On the left of a robot's wrist, a slanted shaft carries the drive from the bend axis to the tool flange; this part holds and encloses it. Datum is the wrist centre, x to the right, y forward. It closes an opening at x = −47, with M4 threads at (y, z) = (−38, 0), (0, ±38), (50, ±36) and (99, ±35), and 4 mm dowels at (25, 37) and (75, −35.5). The opening is a 65 mm bearing seat on the bend axis and, ahead of it, a window from y = 39 to 104, 48 mm high. In front, a ring on the same neighbour begins at y = 109. The shaft's axis starts at x = −88 on the bend axis and leans 33° inward from y. Along it, a 16 mm needle cup sits at 40 to 50 mm and two 22 mm ball bearings at 75 to 87. Tooth forces reach 1.2 kN. The part swings ±125° past a flange that starts 130 mm behind the axis. Grease inside, splashes outside; 300 a year.

What matters is that both bearing seats lie on one line at 33°, inside a closed grease room. A casting gives the room and the slanted boss in one piece, so I sand cast it in A356 and mill it.

The outer wall follows the shaft, about 5 mm thick, instead of standing square. That trims mass and bulk at the front. The boss hangs from this wall on a 12 mm rib, which carries the tooth forces. The rib stops 4 mm short of each end of the boss, so that there is room for a radius all round it. All the bearing bores are cut from the boss's front end, in line: 22 mm for the ball bearings, then a relief, then the needle seat. A circlip groove in front holds the ball bearings against the gears' thrust.

The flange is 8 mm thick, with seven screws round the joint. Its farthest corner is 113 mm from the bend axis, so it passes the flange at 130. In front it ends at y = 108, 1 mm short of the ring; an edge that is cast proud of that is filed back. A plugged port in the outer end takes grease.

The outer walls rise 48 mm from the flange. Square to the joint, they would drag on the sand as the pattern is drawn, so they and the flange's edge lean in by 1.5° toward the outer end. That thins the walls from 6 mm at the flange to 4.9 mm at the room's end. In sharp corners the metal can tear as it cools, so there is a 3 mm radius where the rib meets the boss and the wall, where the walls stand on the flange, and inside along the slanted wall. On the flange, the counterbores keep it clear of the screw heads.

CAD program (CadQuery, mm):

```python
"""Side housing."""

import math
import cadquery as cq

STOCK, DRAFT = 3, 1.5  # on castings
EDGE = 0.5  # lead-in chamfer
RUN = 0.1
BEARING_SEAT = 0.01
NEEDLE_SEAT = 0.03  # the bore for a needle bearing is this much under the bearing's size


def polar(radius, angle):
    return radius * math.cos(math.radians(angle)), radius * math.sin(math.radians(angle))


def hull(x, *circles):
    """The outline of a belt round circles (y, z, radius), given anticlockwise, on a plane at x that looks along -X."""
    ways = [math.degrees(math.atan2(b[1] - a[1], b[0] - a[0]) - math.acos((a[2] - b[2]) / math.dist(a[:2], b[:2]))) for a, b in zip(circles, circles[1:] + circles[:1])]
    arcs = []
    for (u, v, r), first, last in zip(circles, ways[-1:] + ways, ways):
        turns = [polar(r, first + part * ((last - first) % 360)) for part in (0, 0.5, 1)]
        arcs.append([(u + du, v + dv) for du, dv in turns])
    belt = cq.Workplane(cq.Plane((x, 0, 0), (0, 1, 0), (-1, 0, 0))).moveTo(*arcs[0][0])
    for arc, following in zip(arcs, arcs[1:] + arcs[:1]):
        belt = belt.threePointArc(arc[1], arc[2]).lineTo(*following[0])
    return belt.close()


SLANT = 33  # between the slanted shaft and the flange's axis
BEVEL_MOUNTING = 70.5  # from the apex to the hub's face
SHIM = 1
SIDE_X = -47
SLANT_APEX = -88
SLANT_LENGTH = -SLANT_APEX / math.sin(math.radians(SLANT))
# x is across the housing, y along the slanted shaft, and the normal points to the slanted wall
SLANT_SECTION = cq.Plane((SLANT_APEX, 0, 0), (0, 0, 1), (*polar(1, 180 - SLANT), 0))
SLANT_FACE, SLANT_SPACER, NEEDLE_START, NEEDLE_CUP = SLANT_LENGTH - BEVEL_MOUNTING - SHIM, 3, 40, (12, 16, 10)
SLANT_BEARINGS, BORE_CLIP = SLANT_FACE - SLANT_SPACER, (17.4, 23, 1)  # DIN 472: inside, groove, thickness
SIDE_SCREWS = [(-38, 0), *((y, side * z) for y, z in ((0, 38), (50, 36), (99, 35)) for side in (1, -1))]
SIDE_DOWELS = [(25, 37), (75, -35.5)]

SIDE_END, SIDE_WALL, SIDE_CORNER = -103, 5, 3  # the last is the radius in the casting's corners, where the metal could tear


def under_slant(body, distance):
    """Keeps what lies within that distance outside the slanted shaft."""
    return body.cut(cq.Workplane(SLANT_SECTION).workplane(offset=distance).rect(400, 400).extrude(100))


def round_off(body, foot, radius):
    """Rounds a body's outer end and its slanted face, but not the edges at its foot."""
    ends = body.faces().filter(lambda side: abs(side.normalAt().x) > 0.5)
    return ends.edges().filter(lambda line: line.Center().x < foot - 0.1).fillet(radius)


def at_rib_foot(edge):
    """Whether an edge is where the rib meets the bearing tube or the slanted wall."""
    across, along, out = SLANT_SECTION.toLocalCoords(edge.Center()).toTuple()
    return abs(across) < 7 and NEEDLE_START < along < SLANT_FACE and (9 < out < 16 or 23 < out < 25)


# casting
joint, root = SIDE_X + STOCK, SIDE_X - 7  # the outer walls are rooted 1 mm deep in the flange

room = hull(joint, (0, 0, 26), (99, -19, 5), (99, 19, 5)).extrude(joint - SIDE_END - SIDE_WALL - 1)
room = round_off(under_slant(room, 24), joint, SIDE_CORNER)

housing = hull(root, (0, 0, 32), (110, -21.8, 8), (110, 21.8, 8)).extrude(root - SIDE_END, taper=DRAFT)  # the slant cuts off its front
housing = round_off(under_slant(housing, 24 + SIDE_WALL), root, 6)

flange = (
    hull(joint, (0, 0, 44), (100, -32, 8), (100, 32, 8))
    .extrude(8 + STOCK, taper=DRAFT)
    .faces("<X").edges().fillet(2)
)
housing = (
    housing.union(flange)
    .edges(cq.selectors.BoxSelector((SIDE_X - 8.1, -35, -35), (SIDE_X - 7.9, 105, 35), boundingbox=True))
    .fillet(SIDE_CORNER)
    .cut(room)
)

tube_section = (
    cq.Sketch()
    .polygon([
        (0, NEEDLE_START), (12, NEEDLE_START), (12, 66), (15, 72),
        (15, SLANT_FACE + 2), (0, SLANT_FACE + 2), (0, NEEDLE_START),
    ])
    .vertices(cq.selectors.BoxSelector((11, 65, -1), (16, 73, 1)))
    .fillet(6)
)
tube = cq.Workplane(SLANT_SECTION).placeSketch(tube_section).revolve(360, (0, 0, 0), (0, 1, 0))

rib_start, rib_end = NEEDLE_START + 4, SLANT_FACE - 4
rib = (
    cq.Workplane(SLANT_SECTION)
    .center(0, (rib_start + rib_end) / 2)
    .placeSketch(cq.Sketch().rect(12, rib_end - rib_start).vertices().fillet(5))
    .extrude(26)
)
housing = housing.union(tube).union(rib).edges().filter(at_rib_foot).fillet(SIDE_CORNER)

# joint faces: rear, upper, lower, front
for y, z, length, width in ((-12, 0, 84, 110), (68, 34, 100, 28), (68, -34, 100, 28), (107, 0, 22, 70)):
    pocket = cq.Workplane("YZ", origin=(SIDE_X, y, z)).rect(length, width).extrude(STOCK).edges("|X").fillet(7)
    housing = housing.cut(pocket)

# dowel holes
housing = housing.cut(cq.Workplane("YZ", origin=(SIDE_X, 0, 0)).pushPoints(SIDE_DOWELS).circle(4 / 2).extrude(-8))

# needle seat, relief, bearing seat with its circlip groove, and boss face
needle, relief = (NEEDLE_CUP[1] - NEEDLE_SEAT) / 2, (NEEDLE_CUP[1] + 0.5) / 2
seat, groove = (22 - BEARING_SEAT) / 2, BORE_CLIP[1] / 2
groove_end = SLANT_BEARINGS + BORE_CLIP[2] + RUN
bore = (
    cq.Workplane(SLANT_SECTION)
    .polyline([
        (0, NEEDLE_START),
        (needle, NEEDLE_START),
        (needle, NEEDLE_START + 12),
        (relief, NEEDLE_START + 12),
        (relief, SLANT_BEARINGS - 12),
        (seat, SLANT_BEARINGS - 12),
        (seat, SLANT_BEARINGS),
        (groove, SLANT_BEARINGS),
        (groove, groove_end),
        (seat, groove_end),
        (seat, SLANT_FACE - EDGE),
        (seat + EDGE, SLANT_FACE),
        (46 / 2, SLANT_FACE),
        (46 / 2, SLANT_FACE + 24),
        (0, SLANT_FACE + 24),
    ])
    .close()
    .revolve(360, (0, 0, 0), (0, 1, 0))
)
housing = housing.cut(bore)

# screw holes
screw_plane = cq.Workplane("YZ", origin=(SIDE_X - 7, 0, 0))
housing = housing.cut(screw_plane.pushPoints(SIDE_SCREWS).circle(4.5 / 2).extrude(7 + STOCK))
housing = housing.cut(screw_plane.pushPoints(SIDE_SCREWS).circle(8 / 2).extrude(-2))

# grease port
port_plane = cq.Workplane("YZ", origin=(SIDE_END + 1, -4, 0))
housing = housing.cut(port_plane.circle(10 / 2).extrude(SIDE_WALL))
housing = housing.cut(port_plane.circle(18 / 2).extrude(-2))

result = housing
```
